- Carries the push of a ball nut up to the moving plate of a linear slide, through a sheet guard.
- Datum: the screw's axis; heights are counted upward from it.
- Ball nut: 24 mm body with an M20 × 1 nose, 12 mm long.
- Moving plate: underside at 17.5 mm, with two M5 screws 15.5 mm to either side of the axis.
- Guard: 1.2 mm sheet, top at 16 mm, with two slots 10.5 mm wide over those screws.
- Bed of the slide: flat, 14 mm below the axis; on the rail's side a land rises 5 mm from it, 21 mm from the axis.
- Peak force 840 N along the screw, either way. A buffer ring 26 mm across strikes the end face.
- 10 a year; rail and carriages guide the plate.

The guard leaves only two slots, so the force has to pass through two horns. Each is 9 mm wide, with 0.75 mm of air on either side in its slot. Between them the block stops at 13 mm, 1.8 mm under the sheet. The horns rise to 17.5 mm and meet the plate.

The push acts on the screw's axis and the plate holds the horns' tops, so each horn bends most at the plate: 420 N × 17.5 mm gives about 25 MPa there, and 6061 is ample. The block is 14 mm thick, enough for the whole 12 mm nose and a flat face for the buffer. It is 40 mm wide, which leaves 1 mm to the bed's land, and ends 1 mm above the bed.

The M5 threads run 14 mm down through the horns into the body and pass the M20 thread with 3 mm of metal between. It is milled from plate; the horns are cut and tapped in a third set-up.

The model, in FreeCAD:

```python
"""Nut block."""

import FreeCAD as App
import Part
from FreeCAD import Vector

PITCH = {3: 0.5, 4: 0.7, 5: 0.8, 6: 1, 8: 1.25, 10: 1.5, 12: 1.75}
NUT_THREAD = 20
BED_SEAT = -10.5
GUIDE_H = 28
DECK = BED_SEAT + GUIDE_H
BLOCK_SCREW_Y = 15.5
NUT_BLOCK_T = 14
NUT_BLOCK_H = 26
HORN_W = 9
UP = Vector(0, 0, 1)
EAST = Vector(1, 0, 0)


def rod(d, z0, z1):
    return Part.makeCylinder(d / 2, z1 - z0, Vector(0, 0, z0))


def block(xs, ys, zs):
    return Part.makeBox(xs[1] - xs[0], ys[1] - ys[0], zs[1] - zs[0],
                        Vector(xs[0], ys[0], zs[0]))


def about(size):
    return -size / 2, size / 2


def holes(shape, places, d, deep, way=UP):
    for p in places:
        shape = shape.cut(Part.makeCylinder(d / 2, deep, p, way * -1))
    return shape


def tapped(shape, places, m, deep, way=UP):
    """Blind threads, drilled three pitches deeper."""
    shape = holes(shape, places, m, deep, way)
    return holes(shape, places, round(m - PITCH[m], 1), deep + 3 * PITCH[m], way)


def make_nut_block():
    """Its two horns reach up through the guard.
    x points up and z along the screw; the origin lies on the screw's axis, in the middle of the block's thickness."""
    carrier = block((-NUT_BLOCK_H / 2, DECK), about(2 * BLOCK_SCREW_Y + HORN_W), about(NUT_BLOCK_T))
    upright = [e for e in carrier.Edges if e.BoundBox.ZLength > NUT_BLOCK_T / 2]
    carrier = carrier.makeFillet(1, upright)
    carrier = carrier.cut(block((NUT_BLOCK_H / 2, DECK), about(2 * BLOCK_SCREW_Y - HORN_W), about(NUT_BLOCK_T)))
    carrier = carrier.cut(rod(NUT_THREAD, *about(NUT_BLOCK_T)))
    carrier = tapped(carrier, [Vector(DECK, y, 0) for y in about(2 * BLOCK_SCREW_Y)], 5, 14, EAST)
    return carrier.removeSplitter()


result = make_nut_block()
Part.show(result)
```
